- Holds a fan that blows at the 24 V supply on the right side wall of a machine control cabinet.
- Datum: x inward from the wall's inner face, y back from the cabinet's front, z up from its underside.
- Wall: two M6 studs at y 50 and 168, z 708.
- Fan: 120 mm square, 25 deep, bore 115.6, holes on a 105 mm square. Its middle is at y 78, z 618, and its outlet face at x 111, toward the wall. 0.2 kg with its guard. It must be changeable without reaching behind it.
- 24 V supply: y 40 to 138, z 495 to 643, 50 mm deep.
- Wire ducts: the lower one has its top at z 566, the upper one its underside at z 697. Both have their fronts at y 140 and end at least 21 mm from the wall. Wires run between them at about y 210.
- Air up to 40 °C.
- 150 a year.

The fan has to stand 111 mm off the wall, in front of one duct and below another. A strip with two bends does that: a flange on the studs, a shelf and a hanging leg. It is laser cut and folded from 2 mm galvanised sheet.

- **Shelf:** its top is at z 686, 11 mm under the upper duct. It runs back to y 185 to take in the rear stud, and still leaves the wires free.
- **Leg:** below z 666 it is cut back to y 139. At full depth it would run into the lower duct, whose front is at y 140.
- **Air:** a 113.6 mm hole, with 59 mm between the leg and the supply for the air to spread.
- **Fan screws:** four M4 threads in the leg, so no nuts are needed behind it.
- **Strength:** fan and bracket weigh about 0.7 kg. Even with all of it at the fan's middle, 7 N × 122 mm on a 171 × 2 mm section (114 mm³) gives 7.5 MPa.

The model, in OpenSCAD:

```openscad
// Fan bracket. Here x runs from the cabinet's middle toward the wall,
// whose inner face is at WALL_X; y and z are the brief's.

$fn = 96;

WIDTH = 1050;
DEPTH = 260;
SHEET = 2;
WALL_X = WIDTH / 2 - SHEET;
STUD_HOLE = 7;
FAN_AT = [78, 618];
FAN_BRACKET_X = 412;
FAN_BRACKET_Y = [14, 185];
FAN_BRACKET_Z = [553, 686, 722];
FAN_BRACKET_STUDS = [[50, 708], [168, 708]];
FAN_LEG_Y = 139;
FAN_120 = [105, 115.6];  // hole centres, bore
eps = 0.1;

low = FAN_BRACKET_Z[0];
top = FAN_BRACKET_Z[1];
high = FAN_BRACKET_Z[2];

function arc(centre, r, from, to, steps = $fn / 4) =
    [for (i = [0:steps])
        let (a = from + (to - from) * i / steps)
        centre + r * [cos(a), sin(a)]];

// Holes through the sheet whose low face is at x, at places in y and z.
module holes(d, x, at) {
    for (p = at)
        translate([x - eps, p[0], p[1]])
            rotate([0, 90, 0])
                cylinder(d = d, h = SHEET + 2 * eps);
}

function fan_holes(pitch, at) =
    [for (i = [-1, 1], j = [-1, 1]) at + pitch / 2 * [i, j]];

// Bent sheet, with inside radius r.
module folded(r = SHEET) {
    wall_bend = [WALL_X - SHEET - r, top + r];
    leg_bend = [FAN_BRACKET_X + SHEET + r, top - SHEET - r];
    polygon(concat(
        [[WALL_X - SHEET, high]],
        arc(wall_bend, r, 0, -90),
        arc(leg_bend, r + SHEET, 90, 180),
        [[FAN_BRACKET_X, low], [FAN_BRACKET_X + SHEET, low]],
        arc(leg_bend, r, 180, 90),
        arc(wall_bend, r + SHEET, -90, 0),
        [[WALL_X, high]]
    ));
}

module bracket() {
    difference() {
        translate([0, FAN_BRACKET_Y[1], 0])
            rotate([90, 0, 0])
                linear_extrude(FAN_BRACKET_Y[1] - FAN_BRACKET_Y[0])
                    folded();
        translate([FAN_BRACKET_X - eps, FAN_LEG_Y, low - eps])
            cube([SHEET + 2 * eps, DEPTH - FAN_LEG_Y, top - 20 - low + eps]);
        holes(FAN_120[1] - 2, FAN_BRACKET_X, [FAN_AT], $fn = 192);
        holes(4, FAN_BRACKET_X, fan_holes(FAN_120[0], FAN_AT));
        holes(STUD_HOLE, WALL_X - SHEET, FAN_BRACKET_STUDS);
    }
}

bracket();
```
